Design the pin on which a cart's sprung drive arm rocks 3 degrees each way. Distances are from the pin's middle, along its axis, and are the same on both sides.

- Arm: bronze bushes, bore 30.0, from 118 to 155 mm.
- Frame: bearing blocks, bore 30.0, from 155.5 to 205.5 mm.
- Keeper: a 6 mm plate screwed to each block's outer face. Its straight edge lies 10.4 mm from the axis, on the same side at both ends. It must stop the pin from turning and from wandering out.
- Load: up to 8 kN on each bush, in any direction across the pin.
- On the bench, the pin goes in from one side through both bushes, and the blocks are slid onto its ends. Arm, pin and blocks are then raised into the frame together.
- The frame's beams stand at 250 mm.
- Greased, in floor dust. 48 a year.

A bush passes its 8 kN to the block beside it over 44 mm, centre to centre. That bends the pin by 352 N m. At 29.9 mm diameter the section modulus is 2,620 mm³, so the stress is 134 MPa, which hardened shafting bears easily. The hard surface matters more, as the bronze should wear and not the pin.

It is one plain diameter, so it slides through all four bores. Grinding to 29.9 leaves 0.1 mm for grease and for slight misalignment of the blocks.

Each end has a flat-bottomed slot, 6.8 mm wide and cut to 10.3 mm from the axis. The keeper drops in with 0.4 mm to spare on each face. It stops sliding and turning, without a thread or a cross hole. The 0.1 mm between its edge and the slot's floor lets the pin turn only 0.5 degrees each way. With the floor at 10 mm, the gap would be 0.4 mm and the pin could turn 2.1 degrees, so it could go with the arm for most of its 3 degrees and wear the blocks.

The length of 436 mm leaves about 6 mm of full shaft outside each slot. Both ends have a 1 mm chamfer for entry.

The model, in FreeCAD:

```python
"""Hinge shaft."""

import FreeCAD as App
import Part
from FreeCAD import Vector

SHAFT_D = 30
SHAFT_L = 436
RUN_PLAY = 0.1
BLOCK_X = 180
BLOCK_W = 50
END_FLOAT = 0.5
KEEPER_T = 6
SLOT_FLOOR = 10.3  # from the axis, 0.1 under the keeper's edge, so that the pin can't turn with the arm
KEEPER_PLAY = 0.4
SIDES = (-1, 1)


def block(xs, ys, zs):
    (x0, x1), (y0, y1), (z0, z1) = sorted(xs), sorted(ys), sorted(zs)
    return Part.makeBox(x1 - x0, y1 - y0, z1 - z0, Vector(x0, y0, z0))


KEEPER_SLOT = (BLOCK_X + BLOCK_W / 2 + END_FLOAT - KEEPER_PLAY, BLOCK_X + BLOCK_W / 2 + END_FLOAT + KEEPER_T + KEEPER_PLAY)

d = SHAFT_D - RUN_PLAY
shaft = Part.makeCylinder(d / 2, SHAFT_L, Vector(0, 0, -SHAFT_L / 2))
shaft = shaft.makeChamfer(1, [e for e in shaft.Edges if isinstance(e.Curve, Part.Circle)])
for side in SIDES:
    shaft = shaft.cut(block((-d, d), (SLOT_FLOOR, d), [side * z for z in KEEPER_SLOT]))

result = shaft
Part.show(result)
```
